One hand must be able to carry a 3.9 kg bench machine by this handle, several times a day. It sits lengthwise on top of a sheet steel hood. The hood is 120 mm long and its top is flat for 29 mm either side of the centreline. Two M6 threads lie on that line, 90 mm apart and 15 mm from each end of the hood. They can be reached only from above.

The hood's top is 113.5 mm above the bench and the machine may be 170 mm high, so there are 56 mm for the handle. Nothing should stand out to catch a sleeve or a hose. Expect dry workshops, oily hands and the odd knock. We build 1,000 machines a year.

The load is small, 3.9 × 9.81 = 38 N, but the grip must be stiff and comfortable. Glass-filled nylon, PA6-GF30, gives both in one moulding. A two-plate mould without slides keeps the tool simple, so every face is formed from above or below, with 0.6° of draft on the walls.

The handle is a bridge 18 mm wide and 36.5 mm high. Its arch leaves about 72 × 31 mm for the fingers. The back is crowned by 0.8 mm and the outer edges are rounded to 1 mm.

Each foot has a 12.5 mm square well for an M6 cap screw and its 11 mm washer, over a 2.5 mm floor. The leg above is open upward and outward, so a key goes straight down and the screw head stays sunk.

Two flutes core the bar from below. They leave walls of about 2.5 mm and a 1.2 mm middle rib, because a solid bar would sink as it cools.

The fingers press on the rims of the flutes, and sharp ones would dig in. These rims, and those of the open pockets up the legs, are rounded to 0.5 mm. Two such rounds take 1 mm of the 1.2 mm rib, so they can't be much larger. Only the lip at the foot of each open pocket stays sharp, 12.5 mm above the hood and outside the grip.

The part in CadQuery (millimetres):

```python
"""Handle."""

from math import radians, tan
import cadquery as cq

CLEAR = {2.5: 2.9, 3: 3.4, 4: 4.5, 6: 6.6}
HANDLE_M = 6
HANDLE_L, HANDLE_W, HANDLE_H, CROWN = 106, 18, 36.5, 0.8
HANDLE_SHOULDER, HANDLE_TOP_L, HANDLE_LEDGE = 15.5, 75, 12.5
GRIP_L, GRIP_H, GRIP_R = 74, 31.5, 4
HANDLE_WALL, HANDLE_EDGE_R, DRAFT = 2.5, 1, 0.6
POCKET_W, POCKET_R = 12.5, 0.8
HANDLE_CENTRES, HANDLE_RIB, FLUTE_L, CORE_R = 90, 1.2, 71.5, 0.6
RIM_R = 0.5  # two of these fit on the rib between the flutes


def handle_side(crown):
    """The bridge in side view, so much fuller than on its flanks; the feet run on below z = 0."""
    lean, eaves = tan(radians(DRAFT)), HANDLE_H - CROWN
    half = [(GRIP_L / 2 - GRIP_H * lean, GRIP_H), (GRIP_L / 2, -CROWN), (HANDLE_L / 2, -CROWN),
            (HANDLE_L / 2 - HANDLE_SHOULDER * lean, HANDLE_SHOULDER), (HANDLE_TOP_L / 2, eaves)]
    points = half + [(-x, z) for x, z in reversed(half)]
    wire = cq.Wire.makePolygon([cq.Vector(x, z, 0) for x, z in points], close=True)
    wire = wire.fillet2D(GRIP_R, [v for v in wire.Vertices() if abs(v.Y - GRIP_H) < 0.01])
    return wire.offset2D(crown, "intersection")[0] if crown else wire


def rounded_rects(dx, dy, nx, ny, length, width):
    """A grid of rectangles with the pockets' corner radius."""
    return cq.Sketch().rarray(dx, dy, nx, ny).rect(length, width).reset().vertices().fillet(POCKET_R)


bridge = cq.Solid.makeLoft([
    handle_side(crown).moved(cq.Location((0, side * HANDLE_W / 2, 0), (1, 0, 0), 90 + side * DRAFT))
    for side, crown in ((-1, 0), (0, CROWN), (1, 0))
])
body = (
    cq.Workplane(obj=bridge)
    .intersect(cq.Workplane("XY").box(2 * HANDLE_L, 2 * HANDLE_W, 2 * HANDLE_H, centered=(True, True, False)))
    .edges("not <Z")
    .fillet(HANDLE_EDGE_R)
)

# open pocket in each leg
pockets = (
    cq.Workplane("XY", origin=(0, 0, HANDLE_LEDGE))
    .placeSketch(rounded_rects(HANDLE_CENTRES + POCKET_W, 1, 2, 1, 2 * POCKET_W, POCKET_W))
    .extrude(HANDLE_H, taper=-DRAFT)
)

# wells for the screw heads
wells = (
    cq.Workplane(cq.Plane(origin=(0, 0, HANDLE_LEDGE), xDir=(1, 0, 0), normal=(0, 0, -1)))
    .placeSketch(rounded_rects(HANDLE_CENTRES, 1, 2, 1, POCKET_W, POCKET_W))
    .extrude(HANDLE_LEDGE - HANDLE_WALL, taper=DRAFT)
    .faces("<Z")
    .edges()
    .fillet(CORE_R)
)
holes = (
    cq.Workplane("XY")
    .rarray(HANDLE_CENTRES, 1, 2, 1)
    .circle(CLEAR[HANDLE_M] / 2)
    .extrude(HANDLE_LEDGE)
)

# two flutes core the bar from below
flutes = (
    cq.Workplane("XY", origin=(0, 0, GRIP_H - GRIP_R))
    .placeSketch(rounded_rects(1, (POCKET_W + HANDLE_RIB) / 2, 1, 2, FLUTE_L, (POCKET_W - HANDLE_RIB) / 2))
    .extrude(HANDLE_H - HANDLE_WALL - GRIP_H + GRIP_R, taper=DRAFT)
    .faces(">Z")
    .edges()
    .fillet(CORE_R)
)

# the long edges of the flutes' and pockets' rims; each round runs on along its rim
rim_y = POCKET_W / 2 + RIM_R
flute_rims = cq.selectors.BoxSelector((-GRIP_L / 4, -rim_y, GRIP_H - 2 * CROWN), (GRIP_L / 4, rim_y, GRIP_H))
left_rims, right_rims = [
    cq.selectors.BoxSelector((side * HANDLE_CENTRES / 2, -rim_y, HANDLE_SHOULDER), (side * HANDLE_L / 2, rim_y, HANDLE_H))
    for side in (-1, 1)
]

result = (
    body.cut(pockets)
    .cut(flutes)
    .edges(flute_rims + left_rims + right_rims)
    .fillet(RIM_R)
    .cut(wells)
    .cut(holes)
)
```
